The mains inlet of a fan box sits in a recess of its control cover, so that the plug sticks out less. This part holds the inlet and closes the recess against the wiring. Datum: the cover's centre on the box's top, y to the rear.
- Cover: 1 mm sheet, 30 high, rear edge y 85. Its notch, open above and behind, runs from x −27 to 27 and forward to y 55. It lifts straight off, while this part and the inlet stay.
- Inlet: C14 snap-in for a 1 mm panel, cut-out 27.5 x 20, centre x 0, z 14.5, facing the rear, panel face at y 55.
- Box top: 3.4 mm holes at (±39, 74).
- The plug is pushed and pulled with up to 50 N.
- Touchable metal, so it must be earthed through the box.
- 3,000 a year.

The snap-in inlet fixes the sheet at 1 mm, and earthing through the box asks for metal. Galvanised DX51D, laser cut and folded, gives both.

The part is a U seen from above. Its web, at y 54 to 55, has the inlet's cut-out, with more than 4 mm of sheet left above and below. Two cheeks run back from it along the notch, their inner faces in line with the notch's edges, and so stand just behind the cover. They end 0.3 mm short of the cover's top and rear wall, which lets the cover lift off while leaving no gap for a finger.

Each cheek has a foot, 19 mm square, turned outward under the cover. There it is out of the plug's way, and the rivet stands 12 mm from the cheek's inner face, with room for the tool. Two 3.2 mm blind rivets share the plug's 50 N.

CAD program (CadQuery, mm):

```python
"""Inlet bracket."""

import cadquery as cq

T = 1
RELIEF, SEAM = 2.5, 0.3
RIVET_HOLE = 3.4
BOX_L, BOX_W, BOX_H = 120, 170, 30
NOTCH_L, NOTCH_W = 54, 30
NOTCH_Y = BOX_W / 2 - NOTCH_W
BRACKET_FOOT, BRACKET_RIVETS = 19, [(-39, 74), (39, 74)]
INLET_CUT = (27.5, 20)
INLET_Z = 14.5
UP = (True, True, False)


x, back, h = NOTCH_L / 2, BOX_W / 2 - T - SEAM, BOX_H - T - SEAM

inside = (
    cq.Workplane("XY")
    .box(2 * x, back - NOTCH_Y, h, centered=(True, False, False))
    .translate((0, NOTCH_Y, 0))
    .edges("|Z and <Y")
    .fillet(T)
)
bracket = (
    cq.Workplane("XY")
    .box(2 * (x + T), back - NOTCH_Y + T, h, centered=(True, False, False))
    .translate((0, NOTCH_Y - T, 0))
    .edges("|Z and <Y")
    .fillet(2 * T)
    .cut(inside)
)

relief = cq.Workplane("XY", origin=(0, back, 0)).box(BOX_L, 2 * (BRACKET_FOOT + T), RELIEF, centered=UP)
bracket = bracket.cut(relief)

foot = (
    cq.Workplane("XZ", origin=(0, back, 0))
    .polyline([
        (x, h), (x, 0), (x + BRACKET_FOOT, 0),
        (x + BRACKET_FOOT, T), (x + T, T), (x + T, h),
    ])
    .close()
    .extrude(BRACKET_FOOT)
    .edges(cq.selectors.NearestToPointSelector((x + T, back - BRACKET_FOOT / 2, T)))
    .fillet(T)
    .edges("|Y and <X and <Z")
    .fillet(2 * T)
)
bracket = bracket.union(foot).union(foot.mirror("YZ"))

inlet = cq.Workplane("XY", origin=(0, NOTCH_Y, INLET_Z)).box(INLET_CUT[0], 2 * T, INLET_CUT[1])
rivets = cq.Workplane("XY").pushPoints(BRACKET_RIVETS).circle(RIVET_HOLE / 2).extrude(h, both=True)

result = bracket.cut(inlet).cut(rivets)
```
